- One sits at each end of a tilt joint's pin. It presses a disc spring against the joint, and so sets the friction that holds a screen.
- Pin: 12 mm across, M8 thread in each end, 18 mm deep. Datum is its axis.
- Disc spring: 34 mm outside, 12.3 mm bore. Its inner edge bears on this part.
- Axial force: 2.5 kN, lasting.
- Hands pass close by, so nothing sharp may stand out, and the joint must be adjustable with a key.
- It is in plain view and wiped damp.
- 120 a year.

The force goes from the spring's inner edge into an M8 screw in the pin, so the cap is a thick washer that also has to look tidy. It is turned from stainless bar and parted off, 36 mm across and 5 mm thick. That covers the 34 mm spring fully.

A countersunk M8 screw fits flush. Its cone is 18 mm wide at the face, so it reaches out over the spring's 12.3 mm inner edge. The load passes almost straight from spring to screw head and hardly bends the disc. The screw's stress area carries 2,500 / 36.6 = 68 N/mm².

A 2 mm chamfer takes the sharp rim off the front. The back rim stands 1 mm out past the spring, where a finger can touch it, and a square corner there would be sharp. So it has a 0.5 mm chamfer; the flat inside it is 35 mm across and still covers the spring. The back is flat, so the cap can seat squarely on the pin's end or stop short of it while the screw sets the spring.

The model, in CadQuery:

```python
"""Pivot cap."""

import cadquery as cq

BOSS_D = 36
BOSS_T = 5
CLEARANCE = {3: 3.4, 4: 4.5, 5: 5.5, 6: 6.6, 8: 9, 16: 17}


def countersink(body, m):
    """For ISO 10642 heads."""
    return body.cskHole(CLEARANCE[m], 2 * (1.12 * m + 0.05), 90)


cap = (
    cq.Workplane("XY")
    .circle(BOSS_D / 2)
    .extrude(BOSS_T)
    .faces(">Z")
    .chamfer(2)
    .faces("<Z")
    .chamfer(0.5)
)
cap = countersink(cap.faces(">Z").workplane(origin=(0, 0, BOSS_T)), 8)

result = cap
```
